Second of three sliding jaws in a scroll chuck; 12 a year. Heights are from the top jaw's seat, lengths from the gripping nose.

- Way: 22 mm wide, with side ribs 14 mm apart between −15 and −7 mm.
- Scroll: face at −24.5 mm, ridge 3.8 mm wide and 3.45 mm high, 8 mm pitch, wound from 35 to 62 mm radius. With the nose 13 mm from the chuck's axis, its groove crosses this jaw 28 mm from the nose, and every 8 mm from there.
- Travel: nose from 4 to 36 mm off the axis, past two neighbours at 120°.
- Top jaw: M8 screws at 18 and 54 mm, an 8.02 mm lengthwise groove, and a 12.7 mm cross key at 36 mm reaching 2.5 mm down. It must also fit turned round.
- Load: about 20 kN radially, shared by at least two teeth. Greased, dusty.

The scroll's groove fixes where the teeth go: seven of them, at 12 to 60 mm from the nose in 8 mm steps.

- Each tooth is 4 mm wide at its thickest, in a 4.2 mm groove, and 3.3 mm high. Its curved flanks thin it to 2.8 and 3.3 mm at the two ends, so it bends like an even 3.7 mm. With 10 kN acting 1.7 mm from the root, bending is 17 000 / (21.9 × 3.7² / 6) = 340 MPa.
- The inner flank is hollow at 62 mm radius, the outer one round at 32 mm. So the tooth passes both the wide and the tight turns of the spiral.
- The body is 21.94 mm wide, 0.06 mm less than its way. Side grooves take the ribs with the same play.
- The front is bevelled to a 3 mm land, so three jaws can meet near the axis.
- An 8 mm tongue and a cross slot at 36 mm, midway between the screws, locate the top jaw either way round.

It is milled from 16MnCr5 and case-hardened; guides and seat are then ground. The teeth stay as milled, which costs some accuracy.

CAD program (build123d, mm):

```python
"""Master jaw B."""

import math
from typing import NamedTuple
from build123d import *

PITCH = {2: 0.4, 3: 0.5, 4: 0.7, 5: 0.8, 6: 1, 8: 1.25, 12: 1.75}  # ISO 261, coarse
SLIP = 0.02
JAW_ANGLES = (0, 120, 240)
CEILING_Z = 46
RUNNING = 0.1
WAY_PLAY = 0.06  # of a ground master jaw in its milled way, across it and over the guide ribs
SLOT_WIDE = 22
SLOT_NARROW = 14
GUIDE_Z = (52, 60)
SPIRAL_PITCH = 8
SPIRAL_START_R = 35
JAW_R = 13
JAW_SEAT_Z = 67
NOSE_LAND = 3
NOSE_ANGLE = 50
MASTER_X, TOOTH_W, TOOTH_H, TOOTH_RADII, FIRST_TOOTH = (2, 66), 4, 3.3, (62, 32), 6
MASTER_W, MASTER_Z = SLOT_WIDE - WAY_PLAY, CEILING_Z + RUNNING - JAW_SEAT_Z
TONGUE_W, TENON_W, TENON_X, TONGUE_H, JAW_SCREWS = 8, 12.7, 36, 3, (18, 54)  # tongue and groove
JAW_W = 25
GRIND_RELIEF = (1.5, 0.5)  # width and depth, beside the tongue
FACES = {"+X": (1, 0, 0), "-X": (-1, 0, 0), "+Y": (0, 1, 0), "-Y": (0, -1, 0), "+Z": (0, 0, 1), "-Z": (0, 0, -1)}


class Holes(NamedTuple):
    """Like holes that enter one side of a piece; at lists their mouths."""
    name: str
    face: str
    at: list
    d: float
    depth: float
    kind: str = "drill"  # or tap, ream, flat
    blind: bool = False
    bore: tuple = (0, 0)  # counterbore: diameter, depth
    sink: float = 0  # countersink diameter
    pitch: float = 0


def tapped(name, face, at, m, depth, blind=False, pitch=0, bore=(0, 0)):
    return Holes(name, face, at, m, depth, "tap", blind, bore, pitch=pitch or PITCH[m])


MASTER_HOLES = [tapped("top jaw", "+Z", [(x, 0, TONGUE_H) for x in JAW_SCREWS], 8, 15.5, True, bore=(11, TONGUE_H))]


def drill(sets):
    for h in sets:
        with Locations(*[Plane(p, z_dir=FACES[h.face]) for p in h.at]):
            if h.bore[0]:
                CounterBoreHole(h.d / 2, h.bore[0] / 2, h.bore[1], h.depth)
            elif h.sink:
                CounterSinkHole(h.d / 2, h.sink / 2, h.depth, 90)
            else:
                Hole(h.d / 2, h.depth)
            if h.kind == "tap" and h.blind:  # the core hole runs three pitches on
                Hole((h.d - h.pitch) / 2, h.depth + 3 * h.pitch)


def span(size):
    """A size is a pair of limits, or a width about zero."""
    return size if isinstance(size, tuple) else (-size / 2, size / 2)


def block(x, y, z, mode=Mode.ADD):
    x, y, z = span(x), span(y), span(z)
    with Locations((x[0], y[0], z[0])):
        Box(x[1] - x[0], y[1] - y[0], z[1] - z[0], align=Align.MIN, mode=mode)


def field(x, y, r=0, mode=Mode.ADD):
    x, y = span(x), span(y)
    with Locations((sum(x) / 2, sum(y) / 2)):
        if r:
            RectangleRounded(x[1] - x[0], y[1] - y[0], r, mode=mode)
        else:
            Rectangle(x[1] - x[0], y[1] - y[0], mode=mode)


def jaw_corners(nose, end, width, stock=0):
    lean = math.tan(math.radians(NOSE_ANGLE))
    side = [(nose - stock, stock * lean - NOSE_LAND / 2), (nose + (width - NOSE_LAND) / 2 / lean, -width / 2), (end, -width / 2)]
    return [(x, -y) for x, y in side[::-1]] + side


def cross_arc(x, radius, width, aside=0):
    """Three points of an arc across a jaw, bulging outward to x."""
    return [(x - radius + math.sqrt(radius ** 2 - (y - aside) ** 2), y) for y in (-width / 2, aside, width / 2)]


def jaw_teeth(number):
    """Where the scroll's groove crosses that jaw."""
    first = SPIRAL_START_R + SPIRAL_PITCH * ((JAW_ANGLES[number] - 30) / 360 + 0.5) - JAW_R
    return [x for k in range(-3, 7) if FIRST_TOOTH <= (x := first + k * SPIRAL_PITCH) <= MASTER_X[1] - TOOTH_W / 2]


def tooth_flanks(x, width):
    """The hollow flank suits the spiral's outer turn, the round one its inner turn."""
    return [cross_arc(x + s * TOOTH_W / 2, r, width, SPIRAL_PITCH / math.tau) for s, r in zip((-1, 1), TOOTH_RADII)]


MASTER_GROOVE_Z = (GUIDE_Z[0] - WAY_PLAY / 2 - JAW_SEAT_Z, GUIDE_Z[1] + WAY_PLAY / 2 - JAW_SEAT_Z)
MASTER_WEB = SLOT_NARROW - 4 * RUNNING
SEAT_RELIEF = TONGUE_H + 0.5
number = 1

with BuildPart() as jaw:
    with BuildSketch(Plane.XY.offset(MASTER_Z)):
        Polygon(*jaw_corners(*MASTER_X, MASTER_W), align=None)
    extrude(amount=TONGUE_H - MASTER_Z)
    with BuildSketch(Plane.YZ):  # the seat beside the tongue, and the guide grooves
        field((TONGUE_W / 2, MASTER_W), (0, TONGUE_H))
        field((TONGUE_W / 2, TONGUE_W / 2 + GRIND_RELIEF[0]), (-GRIND_RELIEF[1], 0))
        field((MASTER_WEB / 2, MASTER_W), MASTER_GROOVE_Z)
        mirror(about=Plane.YZ)
    extrude(amount=MASTER_X[1], dir=(1, 0, 0), mode=Mode.SUBTRACT)
    with Locations((TENON_X, 0)):
        block(TENON_W + SLIP, JAW_W, (-SEAT_RELIEF, TONGUE_H), Mode.SUBTRACT)
    for x in jaw_teeth(number):
        hollow, bulge = tooth_flanks(x, MASTER_W)
        with BuildSketch(Plane.XY.offset(MASTER_Z)):
            with BuildLine():
                ThreePointArc(*bulge)
                Line(bulge[2], hollow[2])
                ThreePointArc(*hollow[::-1])
                Line(hollow[0], bulge[0])
            make_face()
            Polygon(*jaw_corners(*MASTER_X, MASTER_W), align=None, mode=Mode.INTERSECT)
        extrude(amount=TOOTH_H, dir=(0, 0, -1))
    drill(MASTER_HOLES)

result = jaw.part
```
